On top of a toy's arm, a child aims a small solar panel at the sun, and it must stay where it is put: free to turn, and to lean 55° in one plane. The arm ends in a 6 mm ball on a 3.2 mm neck. The panel weighs 4.5 g and measures 53.5 × 23.8 mm, with a 0.8 mm board and 2.6 mm in all; its two pads lie underneath, 23 mm from its middle toward one end and 7 mm either side of its centreline, and each is met by a folded spring tab 3.6 mm wide and 2 mm high, which a 2.2 × 6.5 mm screw pins from below; 100,000 are needed a year, for sun and splash.

The ball snaps between two curved jaws with a 5.7 mm seat, 0.3 mm under its size. The 4 mm gap between them lets the neck swing through for the 55° lean. I estimate the jaws' press at 7 N: 7 × 0.2 × 2 mm is 2.8 mN·m at one jaw, while panel and holder, about 8.5 g, need 0.7.

The tray is 57 × 26.5 mm in ABS with 1.2 mm walls. The panel slides in from one end under five lugs that overlap its board by about 1 mm, and a sprung tongue clicks up behind it. No screw or glue touches the panel.

Under the closed end, two pockets take the spring tabs. Each has a boss whose screw seats on its own head, so the child can't overtighten it against the panel.

Every lug stands over a window in the floor, and the jaws' seat is reached through two openings, so the mould needs no slides.

The model, in CadQuery:

```python
"""Panel holder. Origin at the ball's centre; the panel slides in from +x."""

from math import cos, radians, sin, tan
import cadquery as cq

WALL = 1.2
DRAFT, ROUND_DRAFT = 0.6, 1
PLAY = 0.2  # running fits, on the diameter
LEAD_IN = 0.3
SIDES = (1, -1)  # either side of a middle, along x or y
SCREW_D = 2.2
SCREW_L = 6.5
SCREW_POINT_L, SCREW_POINT_ANGLE = 1.8, 26.5
PILOT_D = 1.7
COUNTERBORE_D = 4.6
BALL_D = 6
HOLDER_L, HOLDER_W, HOLDER_Y, HOLDER_Z, HOLDER_RIM = 57, 26.5, 5, 5, 9.5
HOLDER_FLOOR = HOLDER_Z + WALL
PANEL_L = 53.5
PANEL_BOARD_T = 0.8
PANEL_X = -HOLDER_L / 2 + WALL + 0.1 + PANEL_L / 2
JAW_GAP, JAW_R, JAW_W, JAW_BELOW, JAW_THROAT, BALL_GRIP = 4, 4.3, 6, 2.2, 5.3, 0.3
LUG_X, LUG_L, LUG_REACH, LUG_T, LUG_RAMP_L, LUG_RAMP_H = 14, 4.5, 1.1, 1.3, 1.8, 0.8
PANEL_Z = HOLDER_FLOOR + 0.25  # it slides in on the floor; the sprung tabs lift it against the lugs
LUG_Z = PANEL_Z + PANEL_BOARD_T
TONGUE_W, TONGUE_L, TONGUE_BARB = 12, 9, 0.8
CLAMP_X, CLAMP_Y, CLAMP_BOSS_D, CLAMP_BOSS_Z = -23.5, 7, 6.8, -3.3
STAND_X, STAND_Y, STAND_Z, SPARE_BOSS_X, SPARE_BOSS_D = 4, (12, 17), -1, 17, 4.4
TAB_T, TAB_W, TAB_HOLE_D, TAB_FOLD_X, TAB_FOLD_R, TAB_LEAF_L = 0.25, 3.6, 1, 5.5, 0.5, 6
TAB_FOLD = 175
TAB_H = (TAB_FOLD_R + TAB_T) * (1 - cos(radians(TAB_FOLD))) + TAB_LEAF_L * sin(radians(TAB_FOLD))
TAB_Z, TAB_LIFT = PANEL_Z - TAB_H, 0.6  # the screw lifts it so far off the floor of its pocket
CLAMP_SEAT_Z = TAB_Z - SCREW_L + SCREW_POINT_L - (SCREW_D - TAB_HOLE_D) / 2 / tan(radians(SCREW_POINT_ANGLE))


def level(at, z):
    """A plane at height z[0] that looks up or down towards z[1]; x runs the same way on both."""
    return cq.Plane(origin=(*at, z[0]), xDir=(1, 0, 0), normal=(0, 0, z[1] - z[0]))


def pad(x, y, z, corner=0, draft=DRAFT):
    """A drafted block between two x and two y: full size at z[0], narrower at z[1]."""
    block = (
        cq.Workplane(level((sum(x) / 2, sum(y) / 2), z))
        .rect(abs(x[1] - x[0]), abs(y[1] - y[0]))
        .extrude(abs(z[1] - z[0]), taper=draft)
    )
    if corner:
        block = block.edges("<<Z[1]").fillet(corner)
    return block


def boss(at, d, z, draft=ROUND_DRAFT):
    """A drafted round: diameter d at z[0], narrower at z[1]."""
    height = abs(z[1] - z[0])
    if draft:
        body = cq.Solid.makeCone(d / 2, d / 2 - height * tan(radians(draft)), height)
    else:
        body = cq.Solid.makeCylinder(d / 2, height)
    return cq.Workplane(obj=body.moved(cq.Location(level(at, z))))


def mouth(at, d, z, way):
    """The lead-in of a hole of diameter d that runs from height z along way."""
    return boss(at, d + 2 * LEAD_IN, (z, z + way * (LEAD_IN + 0.1)), draft=45)


def about(middle, size):
    return middle - size / 2, middle + size / 2


def lug_places(sunk):
    """The x and y of the five lugs that keep the panel down, each sunk so far into its wall."""
    inner, end = HOLDER_W / 2 - WALL, WALL - HOLDER_L / 2
    sides = [(about(x, LUG_L), [HOLDER_Y + side * y for y in (inner + sunk, inner - LUG_REACH)]) for x in (-LUG_X, LUG_X) for side in SIDES]
    return sides + [((end - sunk, end + LUG_REACH), about(HOLDER_Y, LUG_L))]


def seat_windows(depth):
    """The two openings in the tray through which the ball's seat is moulded, down to that height."""
    return boss((0, 0), BALL_D - BALL_GRIP + 0.26, (HOLDER_FLOOR, depth)).cut(
        pad(about(0, 2.6), about(0, 2 * BALL_D), (-JAW_BELOW, HOLDER_FLOOR))
    )


def tab_pockets():
    """The x, y and z of the two pockets under the panel, into which the lead tabs slide as far as their folds."""
    x = (WALL - HOLDER_L / 2, CLAMP_X + TAB_FOLD_X + TAB_FOLD_R + TAB_T + 0.1)
    return [(x, about(HOLDER_Y + side * CLAMP_Y, TAB_W + 0.4), (HOLDER_FLOOR, TAB_Z - TAB_LIFT)) for side in SIDES]


end, seat_r = HOLDER_L / 2, (BALL_D - BALL_GRIP) / 2

# They wrap round the ball and press it with 7 N, 2 mm off the axis on which it leans
inner, half = JAW_GAP / 2 - 0.05, JAW_W / 2
back_r = (half**2 + 1.1**2) / (2 * 1.1)  # the round back falls away by 1.1 at the jaw's sides
jaws = (
    pad((-JAW_R - 1, -inner), (-half, half), (HOLDER_Z, -JAW_BELOW))
    .intersect(boss((back_r - JAW_R, 0), 2 * back_r, (HOLDER_Z, -JAW_BELOW), draft=DRAFT))
    .mirror("YZ", union=True)
    .cut(boss((0, 0), JAW_THROAT, (-JAW_BELOW, 0), draft=0))
    .cut(boss((0, 0), JAW_THROAT + 1.2, (-JAW_BELOW, 1 - JAW_BELOW), draft=35))
    .cut(cq.Workplane("YZ").sphere(seat_r))
)

holder = pad(about(0, HOLDER_L), about(HOLDER_Y, HOLDER_W), (HOLDER_Z, HOLDER_RIM), corner=0.5)
holder = holder.cut(pad((WALL - end - 0.05, end + 1), about(HOLDER_Y, HOLDER_W - 2 * WALL + 0.1), (HOLDER_RIM, HOLDER_FLOOR)))

# Lugs, each over the window through which it is moulded
for x, y in lug_places(0.1):
    holder = holder.cut(pad(x, y, (HOLDER_Z, LUG_Z), draft=0))
    holder = holder.union(pad(x, y, (LUG_Z, LUG_Z + LUG_T), draft=0))
    # A ramp under its leading edge presses the panel, and the tongue under it, down
    ramp = min(LUG_RAMP_L, (x[1] - x[0]) / 2)
    holder = holder.cut(
        cq.Workplane("XZ", origin=(0, sum(y) / 2, 0))
        .polyline([(x[1] - ramp, LUG_Z), (x[1], LUG_Z), (x[1], LUG_Z + LUG_RAMP_H * ramp / LUG_RAMP_L)])
        .close()
        .extrude(abs(y[1] - y[0]) / 2, both=True)
    )

# Sprung tongue whose barb clicks behind the panel
for side in SIDES:
    holder = holder.cut(
        pad((end - TONGUE_L, end + 1), about(HOLDER_Y + side * (TONGUE_W + 1.5) / 2, 1.5), (HOLDER_FLOOR, HOLDER_Z), corner=0.7)
    )
catch = PANEL_X + PANEL_L / 2 + 0.3
holder = holder.union(
    cq.Workplane("XZ", origin=(0, HOLDER_Y, 0))
    .polyline([(catch, HOLDER_FLOOR), (end - 0.1, HOLDER_FLOOR), (catch + 0.6, HOLDER_FLOOR + TONGUE_BARB), (catch, HOLDER_FLOOR + TONGUE_BARB)])
    .close()
    .extrude(TONGUE_W / 2, both=True)
)

# A screw in each boss seats on its head, and its point pins a lead's sprung tab and lifts it against the panel's pad
for x, y, z in tab_pockets():
    at = (CLAMP_X, sum(y) / 2)
    holder = (
        holder.union(boss(at, CLAMP_BOSS_D, (HOLDER_Z, CLAMP_BOSS_Z)))
        .union(pad((CLAMP_X, x[1] + WALL), about(at[1], y[1] - y[0] + 2 * WALL - 0.2), (HOLDER_Z, z[1] - WALL + 0.2), corner=0.8))
        .cut(boss(at, COUNTERBORE_D, (CLAMP_BOSS_Z, CLAMP_SEAT_Z)))
        .cut(boss(at, PILOT_D + 0.1, (CLAMP_SEAT_Z, HOLDER_FLOOR), draft=DRAFT))
        .cut(mouth(at, PILOT_D + 0.1, CLAMP_SEAT_Z, 1))
        .cut(pad(x, y, z, draft=0))
        .cut(pad((-end - 1, x[0]), y, (HOLDER_Z, PANEL_Z + PLAY), draft=0))
    )

# Ball socket: two jaws, and a pad on which the ball's top bears
holder = (
    holder.union(jaws)
    .union(pad(about(0, 2), about(0, 3), (HOLDER_Z, BALL_D / 2)))
    .cut(seat_windows(0))
)

# Two blades and a spare boss underneath
for side in SIDES:
    holder = holder.union(pad(about(side * STAND_X, WALL), STAND_Y, (HOLDER_Z, STAND_Z), corner=0.4))
holder = holder.union(boss((SPARE_BOSS_X, HOLDER_Y), SPARE_BOSS_D, (HOLDER_Z, 0)))
holder = holder.cut(boss((SPARE_BOSS_X, HOLDER_Y), SPARE_BOSS_D / 2, (0, HOLDER_Z)))

result = holder
```
